The upper end of a 150 W arc lamp, struck with 20 kV, comes through a flat insulator, and this part covers it so that nobody touches it and no spark leaves it. From the stud's axis at the insulator's top face (x right, y rearward), the M4 stud with its nuts rises 14.5 mm, a plug 9 mm wide and up to 7.1 mm high leaves to the right, turned 24° forward, and M3 threads wait at x = ±18.5, y = -27. The whole lamp assembly is drawn forward through an opening that ends 20.5 mm above the insulator, and in place it sits under an earthed metal sheet, 25.7 mm above the insulator; the cap feels the lamp's heat, and 600 are wanted a year.

High voltage and lamp heat together rule out the usual housing plastics, which soften. PEEK stands both: at about 20 kV a millimetre, a 2.5 mm wall holds some 50 kV against the 20 applied. It moulds well, and the part is small enough for a simple tool.

The cap is a box open at the bottom, 26 x 56 mm and 18.5 mm high. That leaves 1.5 mm over the stud's tip and 2 mm under the opening. Walls and roof are all 2.5 mm, so it cools evenly, and the sides have 1° of draft.

A notch 11 mm wide and 8 mm high lets the plug in along its own 24° line. It stays open round the plug, so there air must hold the voltage, not PEEK: from the live metal at the plug's inner end it is nearly 8 mm to the outside and another 17.7 mm up to the earthed sheet, some 25 mm in all, and 20 kV jumps 20 mm at most, even between sharp points. The box runs forward to y = -44, past the fixing threads, and a 3 mm flange across it carries the two 3.4 mm screw holes.

The part in OpenSCAD (millimetres):

```openscad
// Anode cap.

$fn = 96;

eps = 0.01;
CLEAR_3 = 3.4;
SPREAD = 24;
CAP_H = 18.5;
CAP_Y = [-44, 12];
CAP_SCREWS = [for (x = [-18.5, 18.5]) [x, -27]];

function about(middle, size) = [middle - size / 2, middle + size / 2];

// Goes down from each place
module bore(d, depth, places) {
    for (p = places)
        translate([p[0], p[1], p[2] - depth - eps])
            cylinder(d = d, h = depth + 2 * eps);
}

// A block with rounded upright corners.
// "below" carries its drafted sides on past the low end.
module prism(xs, ys, zs, r, draft = 0, below = 0) {
    h = zs[1] - zs[0];
    hull()
        for (x = [xs[0] + r, xs[1] - r], y = [ys[0] + r, ys[1] - r])
            translate([x, y, zs[0] - below])
                cylinder(r1 = r + below * tan(draft), r2 = r - h * tan(draft), h = h + below);
}

module cap_room() {
    prism([-10.5, 10.5], [CAP_Y[0] + 2.5, CAP_Y[1] - 2.5], [0, CAP_H - 2.5], 1.5, draft = 1, below = eps);
}

// The way in for the anode's plug.
module cap_notch() {
    rotate([0, 0, -SPREAD])  // x along the plug
        prism([8, 19], [-5.5, 5.5], [0, 8], 1, draft = 5, below = eps);
}

module cap() {
    difference() {
        union() {
            prism([-13, 13], CAP_Y, [0, CAP_H], 3, draft = 1);
            prism([-23, 23], about(CAP_SCREWS[0][1], 10), [0, 3], 3);
        }
        cap_room();
        cap_notch();
        bore(CLEAR_3, 3, [for (p = CAP_SCREWS) [p[0], p[1], 3]]);
    }
}

cap();
```
